- Carries a row of 17 terminal housings over the upper yoke of a transformer and clamps the yoke's front.
- Datum: x from the middle of the 150 mm long core, y backward from its front face, z from the yoke's top.
- The yoke is 42 mm deep and 30 mm high. Two M4 core bolts at x = ±60, z = -15. A 0.1 mm earth foil lies on the yoke's front and top at the left bolt.
- The row runs from x = -85.5 to 85.5: 2 housings of 7.5 mm, 6 of 12, 3 of 7.5, 3 of 12, 3 of 7.5, then an end plate.
- Each housing needs two holes, 4 x 3.5 mm, in 1.2 mm sheet. They are centred 1.5 mm from its left edge, at y = 6.5 and 13. Its feet reach 3.6 mm below the sheet's top.
- A tool pushes down with 70 N at y = 6.3 or 19.7; a wire pulls back with 50 N.
- Hands and leads touch the edges.
- 2,000 a year.

The housings' feet settle the sheet: 1.2 mm steel. At 176 mm long, the part would need a large press tool, so it is laser-cut and bent, with inner radii of one thickness.

An upright 30 mm high takes the two bolts in 4.5 mm holes. From it the shelf runs 24 mm back and ends in a lip turned down onto the yoke. Over the yoke, the tool's push lands between upright and lip, so the shelf is carried on both sides. At each end it overhangs the yoke by 13 mm, stiffened by the same two bends.

Shelf and lip together are 5 mm high. With the foil, that leaves 1.5 mm between the housings' feet and the core.

The 34 holes stay at least 3.6 mm clear of the bends, so they keep their shape. Edges are brushed round for hands and leads, then the part is zinc plated with a yellow passivation.

The part in build123d (millimetres):

```python
"""Bracket. Its face lies on y = 0 and its shelf on z = 0; the lip stands on the yoke."""

from itertools import accumulate
from build123d import *

LIMB = 30
WINDOW_H = 90
COIL_PITCH = 2 * LIMB
CORE_H = WINDOW_H + 2 * LIMB
STACK = 42
CORE_Z = 2  # the core's underside, above the plate that the transformer stands on
CLEARANCE_HOLE = 4.5
TOP_BOLT_Z = CORE_Z + CORE_H - LIMB / 2
STRAP_T = 0.1
FRAME_Y = STACK / 2 + STRAP_T  # from the core's middle to the bracket's inner face; beside the foil the bolts draw it onto the core
FRAME_L = 176
BRACKET_T, BRACKET_W, BRACKET_H, BRACKET_LIP = 1.2, 24, 30, 5
SHELF_Z = CORE_Z + CORE_H + STRAP_T + BRACKET_LIP
SNAP_HOLE_L, SNAP_HOLE_W = 4, 3.5
NARROW = 7.5
WIDE = 12
ROW_X, ROW_Y = -85.5, -8
SNAP_W = 3
TENON_Y = -6.5
ROW = ([("Grey housing", NARROW), ("Blue housing", NARROW)] + 3 * [("Orange wide housing", WIDE)]
       + 3 * [("Blue wide housing", WIDE)] + 3 * [("Grey housing", NARROW)]
       + 3 * [("Cream wide housing", WIDE)] + 3 * [("Grey housing", NARROW)])
*BLOCK_X, END_PLATE_X = accumulate((width for _, width in ROW), initial=ROW_X)
SHELF_HOLES = [(x + SNAP_W / 2, ROW_Y + FRAME_Y + BRACKET_T + y) for x in BLOCK_X for y in (0, TENON_Y)]  # from the bracket's face

t, w = BRACKET_T, BRACKET_W
with BuildPart() as bracket:
    with BuildSketch(Plane.YZ) as section:
        Polygon((0, 0), (0, -BRACKET_H), (t, -BRACKET_H), (t, -t), (w - t, -t),
                (w - t, -BRACKET_LIP), (w, -BRACKET_LIP), (w, 0), align=None)
        fillet(section.vertices().group_by(Axis.Y)[-2], t)
        fillet(section.vertices().group_by(Axis.Y)[-1], 2 * t)
    extrude(amount=FRAME_L / 2, both=True)
    with BuildSketch(Plane.XZ), Locations((0, TOP_BOLT_Z - SHELF_Z)), GridLocations(2 * COIL_PITCH, 0, 2, 1):
        Circle(CLEARANCE_HOLE / 2)
    extrude(amount=-t, mode=Mode.SUBTRACT)
    with BuildSketch(), Locations(SHELF_HOLES):
        Rectangle(SNAP_HOLE_L, SNAP_HOLE_W)  # for the terminals' snap feet and tenons
    extrude(amount=-t, mode=Mode.SUBTRACT)

result = bracket.part
```
